- Closes the drive bay of a tracked carrier from below, keeps clippings out and stiffens the chassis sides.
- Datum: the rear plate's inner face, the centre line and the chassis' lower edge.
- Side plates: 3 mm thick, 414 mm apart inside. Their top flanges reach 37 mm inward, undersides 221 mm up, with a 3 mm inner bend radius.
- Each track pulls its sprocket with up to 1.6 kN, 75 mm outside the side plate, 312 mm forward and 160 mm up.
- Reducers stand against both side plates, 94 mm wide; their front faces are 372 mm forward.
- The mowing deck's lift arms and hangers swing past in front, 158 to 170 mm each side, and come back to 380 mm forward.
- Battery cradle: four M6 screws from below, at 116 and 348 mm forward, 78 mm each side.
- Three controllers: M4 screws from above, at 146, 186, 212, 252, 278 and 318 mm forward, 65 mm each side.
- Leads pass forward within 75 mm of the centre line, from 45 mm up.
- Rain gets in. 300 a year.

The floor has to close the bay and also stop the side plates from bending: 1.6 kN at 75 mm is 120 N m on a 3 mm plate. One folded sheet does both. It is 2 mm S235, laser-cut with all its holes and folded once, then welded in.

The front edge turns up 375 mm forward, 3 mm ahead of the reducers; its front face, at 377 mm, stays 3 mm behind the lift arms. In the middle the lip is 40 mm high, which holds back clippings and lets the leads pass over it. At each end it rises to the top flange as a brace, 110 mm wide at the sill and 35 mm at the top, within the flange's 37 mm. The inner corners have a 20 mm radius, so that no crack starts there. A 6 mm cope clears the flange's bend.

The reducers leave no room for a bead behind, so the braces are welded on their front faces, only along the side plates and the flanges, where the beads clear the lift arms. Pressed-in M4 nuts take the controllers' screws from above. Four 10 mm holes drain the water.

The model, in build123d:

```python
"""Floor. Closes the drive bay from below. Its lip keeps clippings out, and rises at each end to brace the side plate against the pull of the track on the sprocket. X = 0 lies 492 forward of the rear plate's inner face, Z = 0 on the chassis' lower edge."""

from build123d import *

SIDES = (-1, 1)
CLEAR = {4: 4.5, 5: 5.5, 6: 6.6, 8: 9, 10: 11, 12: 13}
CLINCH = {4: (5.4, 7.9, 2), 5: (6.4, 8.7, 2), 6: (8.7, 11, 4)}  # self-clinching nuts: hole, body, height
PLATE = 3
HALF_L = 495
HALF_W = 210
INNER_W = HALF_W - PLATE
LOW_Z, TOP_Z = 144, 368
FLOOR_T, FLOOR_FRONT, FLOOR_LIP = 2, -115, 38
BRACE_TOP, BRACE_FOOT, BRACE_R, BRACE_COPE = 35, 110, 20, 6  # the ends of the floor's lip rise to the top flanges; welded on their front faces, as the reducers lie close behind
FLOOR_Z = LOW_Z + FLOOR_T
DRAINS = [(x, y) for x in (-460, -180) for y in (-170, 170)]
BATTERY_X = -260
BATTERY_L = 264
CRADLE_L = BATTERY_L + 2
LEG_SCREW_IN, LEG_SCREW_Y = 17, 78
CONTROLLER_EARS = [(a * 65, b * 20) for a in SIDES for b in SIDES]
CONTROLLERS = [Pos(BATTERY_X + 66 * k, 0, FLOOR_Z) * Rot(0, 0, turn) for k, turn in ((-1, -90), (0, 90), (1, 90))]  # right, left, blade


def spots(place, points, z=0):
    """Where the points of a placed unit lie in the machine."""
    return [tuple((place * Pos(x, y, z)).position) for x, y in points]


def folded(plane, points, t, radius=None):
    """The section of folded sheet along its middle line; the inner radius is one thickness."""
    with BuildSketch(plane) as section:
        with BuildLine():
            FilletPolyline(*points, radius=(radius or t) + t / 2)
        trace(line_width=t)
    return section.sketch


LEG_SCREWS = [(BATTERY_X + a * (CRADLE_L / 2 - LEG_SCREW_IN), b * LEG_SCREW_Y) for a in SIDES for b in SIDES]
FLOOR_NUTS = [p[:2] for place in CONTROLLERS for p in spots(place, CONTROLLER_EARS)]

lip, sill, top = FLOOR_FRONT - FLOOR_T / 2, FLOOR_T + FLOOR_LIP, TOP_Z - PLATE - LOW_Z
with BuildPart() as floor:
    extrude(folded(Plane.XZ, [(PLATE - HALF_L, FLOOR_T / 2), (lip, FLOOR_T / 2), (lip, top)], FLOOR_T), INNER_W, both=True)
    with BuildSketch(Plane.YZ.offset(FLOOR_FRONT)) as opening:
        Polygon((BRACE_FOOT - INNER_W, sill), (INNER_W - BRACE_FOOT, sill), (INNER_W - BRACE_TOP, top), (BRACE_TOP - INNER_W, top), align=None)
        fillet(opening.vertices().group_by(Axis.Y)[0], BRACE_R)
        with Locations(*[(s * INNER_W, top) for s in SIDES]):
            Circle(BRACE_COPE)
    extrude(amount=-FLOOR_T, mode=Mode.SUBTRACT)
    with BuildSketch():
        with Locations(*DRAINS):
            Circle(5)
        with Locations(*LEG_SCREWS):
            Circle(CLEAR[6] / 2)
        with Locations(*FLOOR_NUTS):
            Circle(CLINCH[4][0] / 2)
    extrude(amount=FLOOR_T, mode=Mode.SUBTRACT)

result = floor.part
```
